Please draw the cover that closes the back of a bezel's latch and ends its travel. The datum is the lock slot's centre: x outward toward the server's ear, y from mid-height.

- It lies on four plastic lugs and is held by their 2.9 mm screws at (-14, ±19) and (5, ±33). Heads are 5.5 mm in diameter and 2.4 mm high.
- The chassis is 4 mm behind the lugs. Cover and heads must both fit in that space.
- The plastic slider runs 0.25 mm in front of the cover. Two keys on it, 3 mm along x and 2 mm high, centred at (7, ±16) at rest, stand 1.8 mm back from the slider. They must stop after 6 mm of travel toward negative x.
- A finger may push the slider against this stop with 100 N.

Indoor use, 100,000 a year, from our own press shop.

Screw heads take 2.4 of the 4 mm, so the cover can be 1.6 mm thick at most. Galvanised steel of 1 mm leaves 0.6 mm free behind the heads. It is pierced and blanked from strip, then tumbled.

Each key runs in a slot of 9.5 x 3 mm. The slot's inner end lies at x -0.5, exactly 6 mm from the key's leading edge at rest. At the outer end there is 0.5 mm to spare, so the cover never decides the rest position. The keys pass right through the sheet. A 100 N push puts 50 N on each, and 50 / (2 × 1) = 25 MPa of bearing pressure.

The outline is 28.8 x 72.6 mm and follows the four screws, with a sloping edge between each pair and a notch on the inner side. The 3.4 mm holes keep 1.6 mm of metal to the nearest edge, and the corners are rounded to 3 mm.

The part in CadQuery (millimetres):

```python
"""Latch cover. The origin is the lock slot's centre, but x runs inward here, away from the ear: the brief's x with its sign changed."""

import cadquery as cq

PLAY = 0.25
BRIDGE_X = 170.5
SEAM_X = 189.5
LUG_REACH = 3.5
SCREWS = [(x - LUG_REACH, side * y) for side in (1, -1) for x, y in ((BRIDGE_X, 19), (SEAM_X, 33))]
CLEAR_D = 3.4
LOCK_X = 181
SHEET = 1
STROKE = 6
KEY = (3, 2)
KEY_X = -7
KEY_Y = 16
COVER_X, COVER_RIM, COVER_R = -11.5, 3.3, 3


def rectangle(x0, x1, y0, y1):
    return [(x0, y0), (x1, y0), (x1, y1), (x0, y1)]


def flipped(corners):
    return [(x, -y) for x, y in reversed(corners)]


def mirrored(corners):
    """A whole outline from its upper half."""
    return corners + flipped(corners)


def cover_outline():
    (nose, y), (corner, top) = [(x + COVER_RIM, y + COVER_RIM) for x, y in cover_holes()[:2]]
    waist = LOCK_X - BRIDGE_X
    return mirrored([(COVER_X, top), (corner, top), (nose, y), (nose, y - 2 * COVER_RIM), (waist, y - 4 * COVER_RIM)])


def cover_holes():
    return [(LOCK_X - x, y) for x, y in SCREWS]


def cover_slots():
    """The keys run in these and stop at their inner ends."""
    slot = rectangle(KEY_X - KEY[0] / 2 - 2 * PLAY, KEY_X + KEY[0] / 2 + STROKE, KEY_Y - KEY[1] / 2 - 2 * PLAY, KEY_Y + KEY[1] / 2 + 2 * PLAY)
    return [slot, flipped(slot)]


cover = (
    cq.Workplane("XY")
    .polyline(cover_outline())
    .close()
    .extrude(SHEET)
    .edges("|Z")
    .fillet(COVER_R)
    .faces(">Z")
    .workplane(origin=(0, 0, 0))
    .pushPoints(cover_holes())
    .hole(CLEAR_D)
)
for corners in cover_slots():
    slot = cq.Workplane("XY").polyline(corners).close().extrude(SHEET).edges("|Z").fillet(SHEET / 2)
    cover = cover.cut(slot)

result = cover
```
